At the back of a robot vacuum's dock we need a piece that holds the mains inlet and keeps spare cord tidy. Heights are from the floor, sideways distances from the dock's middle.

The dock is an upright cylinder of 111.5 mm radius. Two bosses for 2.9 mm screws stand in it at 20 mm to each side, 54 high, with their ends 115.5 mm from the dock's axis. The inlet snaps into a panel 2.2 mm thick. It is 27.4 high and 19.8 wide, centred 17 mm to one side at height 31, with a flange of 30.4 × 22.4, and needs 25 mm of depth from the panel's face; the dock's wall is open behind it. Air slots begin at height 74 and must stay free.

The cord is flat, about 4 × 6 mm. Its plug is pushed and pulled with up to 50 N. This part touches 230 V equipment that runs unattended. Output is 60,000 sets a year, one in each.

The inlet needs a flat panel and the dock is round, so the bracket is a shallow box whose rear edges follow the cylinder. It is injection moulded in ABS V0, since it holds a mains part.

The panel's face is 120 mm from the dock's axis. It is 2.2 mm thick, as the inlet's barbs need, with a cut-out of 27.6 × 20 mm. The box is 60 mm wide and ends at height 64, under the air slots. Its side and top walls are 2 mm thick, and the plug's push goes through them into the shell.

Two screws hold it near the top. Their heads lie 2.6 mm deep, on pads that meet the dock's bosses.

The box is open below, and the panel runs on as a lip, 7 mm past the walls. Between lip and dock at least 6 mm is left, so the flat cord tucks in behind it. How many turns stay there has to be tried.

The part in FreeCAD (millimetres):

```python
"""Cord bracket."""

import math
import FreeCAD as App
import Part
from FreeCAD import Vector

WALL = 2.2
DRAFT = 0.6
SIDES = (1, -1)
CLEAR = 3.2
HEAD = 6.2
DOCK_R = 111.5
BRACKET_X = 120
BRACKET_Y = 30
BRACKET_Z = (3, 10, 64)
BRACKET_SCREW = (20, 54)
MAINS = (27.4, 19.8)
MAINS_AT = (17, 31)


def narrowing(length):
    return length * math.tan(math.radians(DRAFT))


def bracket_outline(x, inset=0.0, taper=0.0):
    """The outline at level x, with every side moved in by the taper."""
    _, z0, z1 = BRACKET_Z
    y = BRACKET_Y - inset - taper
    bottom = z0 - 5 * inset + taper
    top = z1 - inset - taper
    r = 13 - inset - taper
    m = r * (1 - math.sqrt(0.5))
    a, b = Vector(x, -y, bottom), Vector(x, y, bottom)
    c, d = Vector(x, y, top - r), Vector(x, y - r, top)
    e, f = Vector(x, -y + r, top), Vector(x, -y, top - r)
    return Part.Wire([
        Part.LineSegment(a, b).toShape(),
        Part.LineSegment(b, c).toShape(),
        Part.Arc(c, Vector(x, y - m, top - m), d).toShape(),
        Part.LineSegment(d, e).toShape(),
        Part.Arc(e, Vector(x, -y + m, top - m), f).toShape(),
        Part.LineSegment(f, a).toShape(),
    ])


def bracket_block(start, end, inset=0.0):
    """The outline drawn from level start to level end, narrowing by the draft."""
    return Part.makeLoft([
        bracket_outline(start, inset),
        bracket_outline(end, inset, narrowing(end - start)),
    ], True, True)


def drill(diameter, at, start, end):
    return Part.makeCylinder(diameter / 2, start - end, Vector(start, *at), Vector(-1, 0, 0))


screws = [(s * BRACKET_SCREW[0], BRACKET_SCREW[1]) for s in SIDES]

part = bracket_block(104, BRACKET_X)
rim = [e for e in part.Edges
       if abs(e.CenterOfMass.x - BRACKET_X) < 1e-3 and e.CenterOfMass.z > BRACKET_Z[1] + 1]
part = part.makeFillet(1.5, rim)
part = part.cut(bracket_block(104, BRACKET_X - WALL, 2))

# lip that keeps the wound cord
lip = Part.makeBox(WALL, 2 * (BRACKET_Y - 2.6), BRACKET_Z[1] + 4 - BRACKET_Z[0],
                   Vector(BRACKET_X - WALL, -BRACKET_Y + 2.6, BRACKET_Z[0]))
lip = lip.makeFillet(3, [e for e in lip.Edges if abs(e.Length - WALL) < 1e-4])
part = part.fuse(lip).removeSplitter()

part = part.cut(Part.makeCylinder(DOCK_R + 0.1, 100))

boss = 4.5 - WALL
bosses = [Part.makeCone(9.4 / 2, 9.4 / 2 - narrowing(boss), boss,
                        Vector(BRACKET_X - WALL, *at), Vector(-1, 0, 0)) for at in screws]
part = part.fuse(bosses).removeSplitter()

length, width = MAINS[1] + 0.2, MAINS[0] + 0.2
mains = Part.makeBox(4.5, length, width,
                     Vector(BRACKET_X - 4.5, MAINS_AT[0] - length / 2, MAINS_AT[1] - width / 2))
for at in screws:
    part = part.cut(drill(HEAD, at, BRACKET_X, BRACKET_X - 2.6))
    part = part.cut(drill(CLEAR, at, BRACKET_X, BRACKET_X - 4.5))
part = part.cut(mains)

result = part.removeSplitter()
Part.show(result)
```
